- The body of a small sighting telescope that rides on a larger one.
- Front lens: 20 mm across, 1.6 mm at the rim, flat at the back, with its focus 80 mm behind the flat. A ring 2.8 mm long is cemented in front of it.
- Eye end: a barrel 15.9 mm across with a moulded groove 0.8 mm deep and of 4 mm lead, which screws in to focus. Its crosshair lies 35 mm ahead of the shoulder that meets this tube. The sharp setting should be about 1 mm out from home.
- Mount: an O-ring of 21 mm bore grips the tube about 62 mm from its front. Three thumbscrews press on it about 81 mm from the front and tip it by 2 degrees. The mount's bore there is 22.7 mm or more.
- Outdoors; 60,000 a year.

The optics give the length. With the lens seat 7 mm deep, the focus lies 87 mm from the front. Adding 35 mm to the eye end's shoulder, less 1 mm so that focus comes slightly unscrewed, makes 121 mm.

I mould it in ABS with two cores that meet 12 mm from the rear. The bore narrows from 19 mm behind the lens to 16.1 mm there, then widens again to the back. Where the cores meet stands a single conical nib, 0.75 mm high. It runs in the eye end's groove, so no thread has to be unscrewed from the mould.

Outside, the tube tapers from 21.8 to 19.9 mm. It is 21.1 mm at the O-ring, which stretches over it lightly, and 20.7 mm at the thumbscrews, which leaves about 1 mm a side for tipping. The front swells to 24 mm to give the lens seat a wall. Elsewhere the wall is 1.7 to 2.5 mm, enough under the screws' tips.

The model, in FreeCAD:

```python
"""Finder tube. z runs from the objective's end toward the eye."""

import FreeCAD as App
import Part
from FreeCAD import Vector

FINDER_L = 121
FINDER_R = 10.4

FINDER_SEAT = 7
BELL_L = 29
EYE_END_SEAT = 12
FOCUS_R = 7.95
FOCUS_ROOT_R = 7.15

land = FINDER_L - EYE_END_SEAT
points = [Vector(r, 0, z) for r, z in [
    (10.19, 0), (11.5, 0), (12, 0.5), (11.7, BELL_L), (FINDER_R + 0.5, BELL_L),
    (FINDER_R - 0.45, FINDER_L), (FOCUS_R + 0.22, FINDER_L),
    (FOCUS_R + 0.1, land), (9.5, FINDER_SEAT), (10.1, FINDER_SEAT),
]]
profile = Part.Face(Part.makePolygon(points + points[:1]))
tube = profile.revolve(Vector(0, 0, 0), Vector(0, 0, 1), 360)
pin = Part.makeCone(
    1.4 / 2, 2.8 / 2, 1.2,
    Vector(FOCUS_ROOT_R + 0.15, 0, land), Vector(1, 0, 0),
)

result = tube.fuse(pin)
Part.show(result)
```
